- Job: one of two long side walls of a jack's welded base. It ties the scissor's fixed pivot to the cylinder's anchorage.
- Datum: x from the base's middle, z from the runway ledge.
- End walls: 10 mm thick, inner faces at x = ±365, z 2 to 115. The end frames close against their outer faces.
- Floors welded to the inside: x -365 to -150 at z 2 to 8, and x 104 to 290 at z 1 to 21.
- Shafts passing through: 24.9 mm at x -266, z 45; 19.7 mm at x 343, z 95. Each has a boss inside.
- Outside: bar sleeves at x ±205 to ±375, z 46 to 110; a 20 x 10 mm stay, x -280 to 320, z 2 to 22; a 6 mm rack plate, x ±115, z 26 to 32.
- Inside: a keeper bar over the scissor's rolling foot, x 205 to 305, z 58 to 67.
- The lowered table's skirt comes down to z 132.
- Load: 53 kN of tension along z 45, between the pivot and the second floor. The same stretch takes 1.7 kNm of sag: with the end frames drawn out, the runways hold the base up at x ±606, with 5 kN for each end of a wall, and the scissor's pivot presses down at x -266.
- Wet, salty workshop; 1,000 a year.

Between the two floors only the wall and the small stay carry the pull, so that stretch sets its thickness. I take 6 mm S355 plate, 750 x 113 mm. Without the stay's help, 53 kN over 678 mm² is 78 MPa. The pull runs 13.5 mm below mid-height, and that adds about 56 MPa at the lower edge. The sag between the runways adds 1.7 kNm, or another 133 MPa there. The total of some 267 MPa is three quarters of the 355 MPa yield. With the stay counted it falls to about 140 MPa, so the stay must not be left out.

The wall ends flush with the end walls' outer faces, so the end frames have one flat face to close on. Its top is level with the end walls at 115 mm, 17 mm under the lowered table's skirt.

It is a plain laser-cut rectangle with two holes, 25 and 20 mm. They are cut undersize and reamed after the walls, floors and bosses are welded, in line with their bosses and the opposite wall, because welding would pull finished holes out of line. The bar sleeves are welded on only after that, as one of them covers the 20 mm hole. Powder coat protects it, with the bores masked.

The part in CadQuery (millimetres):

```python
"""Far wall, lying flat about its middle. X is the base's x; Y runs up the wall, with y = 0 at 58.5 above the runway ledge."""

import cadquery as cq

LENGTH = 750
BASE_Z = 2
BASE_TOP = 115
WALL_T = 6
PIVOT_X = -266
PIVOT_Z = 45
PIN_D = 25
LATCH_X = 343
LATCH_Z = 95
LATCH_HOLE = 20
WALL_Z, WALL_H = (BASE_TOP + BASE_Z) / 2, BASE_TOP - BASE_Z
WALL_PINS = [(PIVOT_X, PIVOT_Z - WALL_Z, PIN_D), (LATCH_X, LATCH_Z - WALL_Z, LATCH_HOLE)]
length = LENGTH
width = WALL_H
thickness = WALL_T
holes = WALL_PINS

result = cq.Workplane("XY").box(length, width, thickness)
for x, y, d in holes:
    result = result.cut(
        cq.Workplane("XY").center(x, y).circle(d / 2).extrude(thickness, both=True)
    )
```
